The ram turns oil pressure into the push on a drawbar. Depths are from the oil chamber's roof, which its top touches at rest.
- Oil bore 63 mm, corner R3 at the roof. A ledge 28 mm down, open to 53.6 mm, must stop the ram after 13 mm.
- A 20 mm plunger comes down the axis to 136.5 mm.
- Return bore 50 mm, from 144 to 171.5 mm down; air at 0.6 MPa there must lift the ram with at least 500 N.
- Gland for a 35 mm rod, 186 to 207 mm down.
- Rod's end at 222 mm: takes an M16 x 1.5 bolt up to 36 mm deep, and a collar tightened to 50 N m against it.
- Switch arm: two M4 screws at 113 and 122.5 mm, seat 24 mm off the axis.
- Push: 62 kN, with the oil at 20 MPa. Chips can enter between the two bores. 4,000 a year.

A ledge at 28 mm and a 13 mm stroke leave a head 15 mm thick, which holds the oil seal and a wear band. A well 22 mm wide and 137 mm deep takes the plunger with 1 mm round it.

Below, the step from the 50 mm bore to the 35 mm rod gives 1,001 mm², so 600 N of lift at 0.6 MPa. The return seal sits just above that step, with a scraper over it against chips.

Head and shank are turned to 62.7 and 49.4 mm, clear of their bores. Only the head's band and the gland's guide the ram, so it lines itself up.

Tempered 42CrMo4 is turned and drilled; the rod is hardened, ground and chromed for its seals. Even the threaded end, about 690 mm², would see only 90 MPa. Flats 32 mm across hold the rod against the collar's torque. They lie on a 34 mm end, below the sealing diameter, so the seals pass them unharmed.

The part in build123d (millimetres):

```python
"""Ram; z runs up from the rod's end, so a depth below the oil chamber's roof is 222 - z at rest."""

from build123d import *

OIL_BORE = 63
RETURN_BORE = 50
ROD_D = 35
PLAY = 0.05
LAND_PLAY = 0.3
FINE = 1.5  # pitch of the M16 bolt's thread
ROOF_R = 3
RAM_L, ROD_L, HEAD_H, WELL_D, WELL_L = 222, 64.5, 15, 22, 137
RAM_GROOVES = [(42, 66.5, 4.5), (44, 72.8, 3.2), (60, RAM_L - 13.8, 4.2), (52, RAM_L - 8.2, 4.2)]  # return seal, scraper, wear band, oil seal (ISO 7425-1)
FLAT_Y, FLAT_Z, FLAT_L, STRIKER_SCREWS = 24, 91, 30, (99.5, 109)
ROD_END_D, ROD_END_L, ROD_AF = 34, 10, 32  # the spanner flats lie under the seals' lips
PUSH_D = 16
PUSH_TAP = 38
CUT = Mode.SUBTRACT


def turned(*points):
    """A solid of revolution about z through (diameter, z) points; a third value rounds that corner."""
    with BuildPart() as piece:
        with BuildSketch(Plane.XZ) as section:
            Polygon(*[(d / 2, z) for d, z, *_ in points], align=None)
            for d, z, radius in (p for p in points if len(p) == 3):
                fillet(section.vertices().sort_by_distance((d / 2, z))[0], radius)
        revolve(axis=Axis.Z)
    return piece.part


def ring(d1, z, width, d2):
    return turned((d1, z), (d2, z), (d2, z + width), (d1, z + width))


def drilled(at, along, *steps, point=True, above=1):
    """The room of a hole from above its mouth, in (diameter, depth) steps, with the drill's point."""
    tops = [-above] + [depth for _, depth in steps]
    wall = [p for (d, depth), top in zip(steps, tops) for p in ((d, top), (d, depth))]
    return turned((0, -above), *wall, (0, tops[-1] + 0.3 * steps[-1][0] * point)).moved(Plane(at, z_dir=along).location)


SHANK_D, HEAD_D = RETURN_BORE - 2 * LAND_PLAY, OIL_BORE - LAND_PLAY  # only the two bands touch, so the ram lines itself up
RAM = [(ROD_END_D - 3, 0), (ROD_END_D, 2), (ROD_END_D, ROD_END_L + 0.5), (ROD_D - PLAY, ROD_END_L + 2.5), (ROD_D - PLAY, ROD_L), (SHANK_D - 1, ROD_L), (SHANK_D, ROD_L + 0.5),
       (SHANK_D, RAM_L - HEAD_H, 1.5), (HEAD_D - 0.8, RAM_L - HEAD_H), (HEAD_D, RAM_L - HEAD_H + 0.4), (HEAD_D, RAM_L - ROOF_R), (HEAD_D - 2 * ROOF_R, RAM_L)]

with BuildPart() as ram:
    add(turned((0, 0), *RAM, (0, RAM_L)))
    add([ring(*groove, OIL_BORE) for groove in RAM_GROOVES], mode=CUT)
    add([drilled((0, 0, RAM_L), (0, 0, -1), (WELL_D, WELL_L)), drilled((0, 0, 0), (0, 0, 1), (PUSH_D, PUSH_TAP), (PUSH_D - FINE, PUSH_TAP + 5))], mode=CUT)
    with Locations((0, -FLAT_Y, FLAT_Z)):
        Box(30, 5, FLAT_L, align=(Align.CENTER, Align.MAX, Align.MIN), mode=CUT)
    add([drilled((0, -FLAT_Y, z), (0, 1, 0), (4, 7.8), (3.3, 9)) for z in STRIKER_SCREWS], mode=CUT)
    with PolarLocations(ROD_AF / 2, 2):
        Box(5, ROD_D, ROD_END_L, align=(Align.MIN, Align.CENTER, Align.MIN), mode=CUT)

result = ram.part
```
